On the back of a walking solar toy a hinged holder lets a child aim the panel; make 100,000 a year. From the hinge axis and the toy's centre line, its supports have 2.65 mm holes that start 5.7 to each side and end at 9.3, a flat land 1.6 from the axis stops it after 122° from rest, where it slopes 15° down to the tail, and a spring leaf lies 3.35 below the axis, reaching 5.4 to the right, at about 4.5 N/mm; the legs' feet pass 17.7 to each side, and the back of the toy's head falls at 69° from 2.1 behind the axis. It carries a panel 34 × 21 × 2.1 mm on a sticky pad 24 × 14 × 1, with leads soldered under the panel 11 behind the axis that already have a 6 × 12 motor on their other end, and it must stay put by friction against about 1.2 mN m of its own weight and the panel's.

The wired motor comes first: it has to pass through, so the floor has a window 7.8 × 12.6 mm just behind the hinge, under the solder joints. Around it a recess of 36.3 × 22.8, 2.6 deep, takes pad and panel, which stand 0.5 proud to catch low light.

It is one ABS moulding with 1.1 walls and a flared skirt, 33 wide at most. Its 2.5 pins run free. Friction comes from a drum of 3.8 radius on the right cheek, which bends the leaf by 0.45. That is about 2 N, or 3 mN m against the 1.2 needed. Two flats on the drum free the leaf at both ends of travel, so it isn't stored bent. But as drawn the tray misses the need to stay put: it doesn't hold in its first 18° or so of lift, but sinks back to rest: at 15° the leaf pushes with 1.5 N on the lower flat's edge, 1.0 ahead of the axis, which with the weight makes 2.6 mN m against 2.2 of friction. The panel can be aimed only from there up. The lower flat must go, so that the drum's round bears on the leaf from rest on, with the full 3 mN m. The toy must then be packed with the tray on its upper stop, where the other flat still frees the leaf. Standing about at rest, the leaf stays bent and may lose 60% of its force before friction falls to 1.2; a trial in the warm has to show that it keeps more than that.

A push at the upper stop goes through the bridge over the barrel into a 2.6 cross rib, so buttresses run from there to the skirts.

CAD program (CadQuery, mm):

```python
"""Tray, drawn level from its hinge axis and the toy's centre line: X toward the tail, Y to the right, Z up.

At rest in the toy it slopes down to the tail by TRAY_SLOPE.
"""

import math
import cadquery as cq

DRAFT = 1
RIB = 1.0
LEAD_IN = 0.3
FLANK_EDGE = 0.5
BARREL_R = 2.3
BARREL_HALF = 5.55
HINGE_PIN_D = 2.5
HINGE_PIN_END = 9
DRUM_R, DRUM_W, DRUM_FLAT, DRUM_FRONT = 3.8, 1.5, 3.3, 3.45
TRAY_SLOPE = 15
TRAY_TOP, TRAY_WALL, CHEEK, CROSS_RIB = 1.3, 1.1, 2, 2.6
TRAY_FRONT, TRAY_REAR, TRAY_END = 2.8, 44, 47.2
TRAY_HALF_FRONT, TRAY_HALF_REAR = 13.5, 12.4
SKIRT_START, SKIRT_FRONT, SKIRT_REAR, SKIRT_FLARE = 5.9, -4.5, -2.3, 3.1
BRIDGE_END, BRIDGE_TOP = 5, 1.6
BUTTRESS_END, BUTTRESS_UNDER, RECESS_BLEND = 8, -4.2, 2  # stiffen the cross rib against a push on the upper stop
RECESS_FRONT, RECESS_L, RECESS_W, RECESS_FLOOR = 5.5, 36.3, 22.8, -1.3
TRAY_UNDER = RECESS_FLOOR - 1.2
WINDOW_L, WINDOW_W, EJECTOR_D = 10.6, 12.6, 4


def rounded_rect(length, width, radius):
    return cq.Sketch().rect(length, width).vertices().fillet(radius)


def tray_hood(inset, top):
    """The flared hood, inset under its skin, from the height top down past the rim."""
    sections = []
    for z in (SKIRT_FRONT - 1, top):
        drop = TRAY_TOP - z
        flare = SKIRT_FLARE * drop / (TRAY_TOP - SKIRT_FRONT) - 1.1 * inset
        rear = TRAY_REAR + (TRAY_END - TRAY_REAR) * drop / (TRAY_TOP - SKIRT_REAR) - 1.4 * inset
        narrowing = (TRAY_HALF_FRONT - TRAY_HALF_REAR) / (TRAY_REAR - TRAY_FRONT)
        wide, narrow = (TRAY_HALF_FRONT + flare - narrowing * (x - TRAY_FRONT) for x in (0, rear))
        corner = 0.9 - inset / 2
        outline = (
            cq.Sketch()
            .polygon([(0, -wide), (rear, -narrow), (rear, narrow), (0, wide), (0, -wide)])
            .vertices()
            .fillet(corner)
        )
        sections.append(outline.moved(cq.Location(cq.Vector(0, 0, z))))
    hood = cq.Workplane("XY").placeSketch(*sections).loft(ruled=True)
    if not inset:
        hood = hood.faces(">Z").edges().fillet(FLANK_EDGE)
    return hood


def tray_side():
    """The tray's side view: front edge, the slope that clears the back of the toy's head, and the rim."""
    rim = (SKIRT_REAR - SKIRT_FRONT) / (TRAY_END - SKIRT_START)
    return [(TRAY_FRONT, 2 * TRAY_TOP), (TRAY_FRONT, 0), (SKIRT_START, SKIRT_FRONT), (TRAY_END + 5, SKIRT_REAR + 5 * rim), (TRAY_END + 5, 2 * TRAY_TOP)]


def barrel_hollow():
    radius, rear, roof = BARREL_R - TRAY_WALL, RECESS_FRONT - CROSS_RIB, TRAY_TOP - TRAY_WALL + 0.1
    half = BARREL_HALF - CHEEK
    slot = (
        cq.Workplane("XZ")
        .polyline([(-radius, 0), (-radius - 0.1, -2 * BARREL_R), (rear + 0.1, -2 * BARREL_R), (rear, roof), (0, roof)])
        .close()
        .extrude(half, both=True)
    )
    return cq.Workplane("XZ").circle(radius).extrude(half, both=True).union(slot)


middle = RECESS_FRONT + RECESS_L / 2

recess_walls = (
    cq.Workplane("XY", origin=(middle, 0, TRAY_UNDER))
    .placeSketch(rounded_rect(RECESS_L + 2 * RIB, RECESS_W + 2 * RIB, 1.2))
    .extrude(TRAY_TOP - TRAY_UNDER)
)
cross_rib = (  # carries the barrel
    cq.Workplane("XY", origin=(RECESS_FRONT + 0.2 - CROSS_RIB / 2, 0, TRAY_UNDER))
    .rect(CROSS_RIB, RECESS_W - 2 * RIB)
    .extrude(TRAY_TOP - TRAY_UNDER)
)
# from the cheeks out to the skirts; the leads pass between
buttress_l = BUTTRESS_END - TRAY_FRONT - LEAD_IN
buttress_h = TRAY_TOP - BUTTRESS_UNDER
spread = 2 * buttress_h * math.tan(math.radians(DRAFT))
buttresses = (
    cq.Workplane("XY", origin=(BUTTRESS_END - buttress_l / 2, BARREL_HALF - CHEEK + LEAD_IN + TRAY_HALF_FRONT / 2, BUTTRESS_UNDER))
    .rect(buttress_l, TRAY_HALF_FRONT)
    .workplane(offset=buttress_h)
    .rect(buttress_l + spread, TRAY_HALF_FRONT + spread)
    .loft(ruled=True)
)
buttresses = buttresses.union(cq.Workplane(obj=buttresses.val().mirror("XZ")))
under = tray_hood(TRAY_WALL, TRAY_TOP - TRAY_WALL).cut(recess_walls).cut(cross_rib).cut(buttresses)

barrel = (
    cq.Workplane("XZ")
    .moveTo(0, -BARREL_R)
    .lineTo(BRIDGE_END, -BARREL_R)
    .lineTo(BRIDGE_END, BRIDGE_TOP)
    .lineTo(math.sqrt(BARREL_R**2 - BRIDGE_TOP**2), BRIDGE_TOP)
    .threePointArc((-BARREL_R, 0), (0, -BARREL_R))
    .close()
    .extrude(BARREL_HALF, both=True)
)

drum_plane = cq.Workplane("XZ", origin=(0, BARREL_HALF, 0))
drum_foot = DRUM_FRONT - DRUM_R * math.tan(math.radians(DRAFT))
drum = (
    drum_plane.circle(DRUM_R)
    .extrude(DRUM_W)
    .intersect(
        cq.Workplane("XZ", origin=(0, BARREL_HALF, 0))
        .polyline([(-DRUM_FRONT, 0), (-drum_foot, -DRUM_R), (drum_foot, -DRUM_R), (DRUM_FRONT, 0)])
        .close()
        .extrude(DRUM_W)
    )
    .cut(
        cq.Workplane("XZ", origin=(0, BARREL_HALF, 0))
        .transformed(rotate=(0, 0, TRAY_SLOPE))
        .center(0, -DRUM_FLAT - DRUM_R / 2)
        .rect(2 * DRUM_R, DRUM_R)
        .extrude(DRUM_W)
    )
)

window_l = RECESS_FRONT + WINDOW_L - BUTTRESS_END - LEAD_IN
window = (
    cq.Workplane("XY", origin=(RECESS_FRONT + WINDOW_L - window_l / 2, 0, TRAY_UNDER))
    .placeSketch(rounded_rect(window_l, WINDOW_W, RIB))
    .extrude(2 * TRAY_WALL, both=True)
)
blend = (
    cq.Workplane("XZ", origin=(RECESS_FRONT, 0, RECESS_FLOOR))
    .polyline([(RECESS_BLEND, 0), (-RIB, RECESS_BLEND + RIB), (-RIB, 0)])
    .close()
    .extrude(RECESS_W, both=True)
)
recess = (
    cq.Workplane("XY", origin=(middle, 0, RECESS_FLOOR))
    .placeSketch(rounded_rect(RECESS_L, RECESS_W, 0.4))
    .extrude(TRAY_TOP - RECESS_FLOOR, taper=-DRAFT)
    .union(window)
    .cut(blend)
)

pin = (
    cq.Workplane("XZ", origin=(0, HINGE_PIN_END, 0))
    .circle(HINGE_PIN_D / 2)
    .extrude(HINGE_PIN_END - BARREL_HALF + TRAY_WALL / 2)
    .faces(">Y")
    .chamfer(LEAD_IN)
)

lands = (  # lands for the ejector pins
    cq.Workplane("XY", origin=(middle + EJECTOR_D / 3, 0, TRAY_UNDER))
    .rarray(RECESS_L / 2 - EJECTOR_D, RECESS_W - EJECTOR_D, 3, 2)
    .circle(EJECTOR_D / 2)
    .extrude(0.1, both=True)
)

tray = (
    tray_hood(0, TRAY_TOP)
    .cut(under)
    .intersect(cq.Workplane("XZ").polyline(tray_side()).close().extrude(2 * TRAY_HALF_FRONT, both=True))
    .union(barrel)
    .union(drum)
    .union(pin)
    .union(pin.mirror("XZ"))
    .cut(barrel_hollow())
    .cut(recess)
    .cut(lands)
)

result = tray
```
